In a robot's suspension, a coil spring presses a swinging arm down from the chassis plate. Design what holds the spring's upper end.

1. The spring is 22 mm outside, of 3 mm wire, 82 mm long when free, with a rate of 10.9 N/mm. It must press with 230 N when the arm is level.
2. The arm's pocket floor is then 64 mm below the plate's underside.
3. The arm swings 6.4 degrees up, which raises the force to about 350 N. The spring's end must not wander.
4. The plate is 6 mm steel with an M6 thread through it on the spring's axis. Its edge, beside a turning tyre, is 20 mm from that axis.
5. The seat is fitted from below, near a dusty floor.
6. Quantity: 600 a year.

230 N at 10.9 N/mm is 21 mm of compression, so the spring must be 61 mm long when level. With 64 mm between plate and pocket, the seat's flange is 3 mm thick.

The flange is 24 mm across, which backs the whole 22 mm coil and stays 8 mm inside the plate's edge. A 14.5 mm spigot, 3 mm high, stands in the coil's 16 mm bore. Its play of 0.75 mm all round lets the spring tilt with the arm yet keeps it centred, and a 1 mm chamfer leads the coil on.

One M6 screw passes through the 6.6 mm bore. Its 10 mm head sits on the spigot's end, inside the coil. At 350 N the coil presses on the flange with about 2 MPa, so strength decides nothing. Free-cutting steel turns quickly from bar; zinc protects it.

The model, in OpenSCAD:

```openscad
// Spring seat. z points down from the main plate.

$fn = 96;

SPRING_D = 22;
SPRING_WIRE = 3;
SEAT_T = 3;

CLEAR = 6.6;  // M6 clearance hole

spigot = SPRING_D - 2 * SPRING_WIRE - 1.5;
seat_d = SPRING_D + 2;
seat_chamfer = 0.3;
spigot_chamfer = 1;

// The half section of the seat: [radius, z]
module half_section() {
    polygon([
        [CLEAR / 2, 0],
        [seat_d / 2 - seat_chamfer, 0],
        [seat_d / 2, seat_chamfer],
        [seat_d / 2, SEAT_T - seat_chamfer],
        [seat_d / 2 - seat_chamfer, SEAT_T],
        [spigot / 2, SEAT_T],
        [spigot / 2, 2 * SEAT_T - spigot_chamfer],
        [spigot / 2 - spigot_chamfer, 2 * SEAT_T],
        [CLEAR / 2, 2 * SEAT_T]
    ]);
}

rotate_extrude() half_section();
```
